Job: the side plate of a guided vehicle's nose. It joins the nose to the frame and lets sound or air through from a unit behind it.

Datum: the frame's end plane for lengths, the floor for heights, the vehicle's outer side face for depth.
- The nose's folded front sheet laps over the plate's edge and stays joined to it. Its inner faces lie at 223 mm length, at 338 mm height, and on a 45° slope between them from about 199 mm height up.
- The lower edge is level with the front sheet's, at 30 mm.
- Frame post: a 30 mm square tube, 3 to 33 mm in from the side face, with 9 mm holes at 100 and 270 mm height. M6 screws come from inside the post, and nobody can hold a nut in the nose.
- Loudspeaker or fan: a 110 mm square frame, centred at 95 mm length and 200 mm height, with 4.2 mm tapping screws on a 95 mm square, driven from outside. Fingers must be kept out.
- A bumper beam, fixed to the plate at 87 to 91 mm height, pushes toward the frame with up to 450 N.

120 a year.

The plate needs a flat side and one face against the post, so it is 2 mm DC01, laser cut with a single 90° fold. The outline follows the inside of the front sheet, with its two upper corners rounded to 2 mm to suit that sheet's bends.

The flange turns 35 mm inward and covers the whole width of the post. A push on the bumper therefore presses it against the tube. It loads the screws only a little: the push runs down the side plate, 1 mm in from the side face, and the tube's flat face starts 7 mm in, so the flange pries at the lower screw, 18 mm in, with up to 450 × 6 / 11 = 245 N. An M6 bears that easily. Two 8.7 mm holes in the flange, at 100 and 270 mm height, take M6 clinch nuts, since no one can hold a loose nut there. The 9 mm holes in the post let the nose shift 1.5 mm each way to line up with the body.

For sound and air there is a star of twelve slits, 76 mm across. Each slit is 28 mm long and only 2 mm wide, which keeps fingers out, and at least 3 mm of metal is left between their inner ends. Four 4.8 mm holes around the star pass the tapping screws.

CAD program (build123d, mm):

```python
"""Left cheek. x runs from the frame's end plane, z from the floor, and y from the vehicle's middle plane: the outer side face is at y = -300."""

import math
from build123d import *

WIDTH = 600
DECK_Z, SKIRT_Z, KNEE_Z = 340, 30, 200
NOSE_L = 225
SHEET, BEND_R = 2, 2
SLOPE_RUN = DECK_Z - KNEE_Z  # the nose slopes at 45 degrees
CHEEK_FLANGE = 35
NOSE_SCREW_ZS = (100, 270)
GRILLE_X, GRILLE_Z, GRILLE_PITCH = 95, 200, 95  # GRILLE_X runs from the frame's end plane
SLIT_COUNT, SLIT_W, SLIT_FROM, SLIT_TO = 12, 2, 10, 38
TUBE = 30
RIVET_HEAD = 1
RAIL_Y = WIDTH / 2 - SHEET - RIVET_HEAD - TUBE / 2
CLINCH = {4: (7.9, 2, 5.4), 6: (11, 4, 8.7)}  # across, high, shank
CUT = Mode.SUBTRACT
SIDES = (-1, 1)  # left, right; or front, rear
CORNERS = [(end, side) for end in SIDES for side in SIDES]


def grid(pitches):
    """The four corners of a hole pattern."""
    return [(i * pitches[0] / 2, j * pitches[1] / 2) for i, j in CORNERS]


def bent(plane, *line):
    """The section of a folded sheet. The metal lies to the left of the line."""
    points = [Vector(p) for p in line]
    ways = [(b - a).normalized() for a, b in zip(points, points[1:])]
    lefts = [Vector(-w.Y, w.X) for w in ways]
    other = [p + (a + b) * (SHEET / (1 + a.dot(b))) for p, a, b in zip(points, [lefts[0], *lefts], [*lefts, lefts[-1]])]
    with BuildSketch(plane) as section:
        Polygon(*points, *other[::-1], align=None)
        for k in range(1, len(points) - 1):
            outer, inner = (points[k], other[k]) if ways[k - 1].cross(ways[k]).Z > 0 else (other[k], points[k])
            fillet(section.vertices().sort_by_distance(inner)[0], BEND_R)
            fillet(section.vertices().sort_by_distance(outer)[0], BEND_R + SHEET)
    return section.sketch


def make_right_cheek():
    """The cheek on the right of one who faces the nose; the hood is welded over its edge."""
    shift = SHEET * math.tan(math.radians(22.5))
    with BuildPart() as cheek:
        extrude(bent(Plane.XY, (NOSE_L, WIDTH / 2), (0, WIDTH / 2), (0, WIDTH / 2 - CHEEK_FLANGE)), DECK_Z, dir=(0, 0, 1))
        with BuildSketch(Plane.XZ) as outline:
            Polygon((0, SKIRT_Z), (NOSE_L - SHEET, SKIRT_Z), (NOSE_L - SHEET, KNEE_Z - shift), (NOSE_L - SLOPE_RUN - shift, DECK_Z - SHEET), (0, DECK_Z - SHEET), align=None)
            fillet(outline.vertices().filter_by(lambda v: v.X > 0 and v.Y > SKIRT_Z + 1), BEND_R)
            with Locations((GRILLE_X, GRILLE_Z)):
                with PolarLocations((SLIT_FROM + SLIT_TO) / 2, SLIT_COUNT):
                    SlotOverall(SLIT_TO - SLIT_FROM, SLIT_W, mode=CUT)
                with Locations(*grid((GRILLE_PITCH, GRILLE_PITCH))):
                    Circle(2.4, mode=CUT)
        extrude(amount=-WIDTH / 2, mode=Mode.INTERSECT)
        with BuildSketch(Plane.YZ):
            with Locations(*[(RAIL_Y, z) for z in NOSE_SCREW_ZS]):
                Circle(CLINCH[6][2] / 2)
        extrude(amount=SHEET, mode=CUT)
    return cheek.part


with BuildPart() as cheek:
    add(mirror(make_right_cheek(), Plane.XZ, mode=Mode.PRIVATE))

result = cheek.part
```
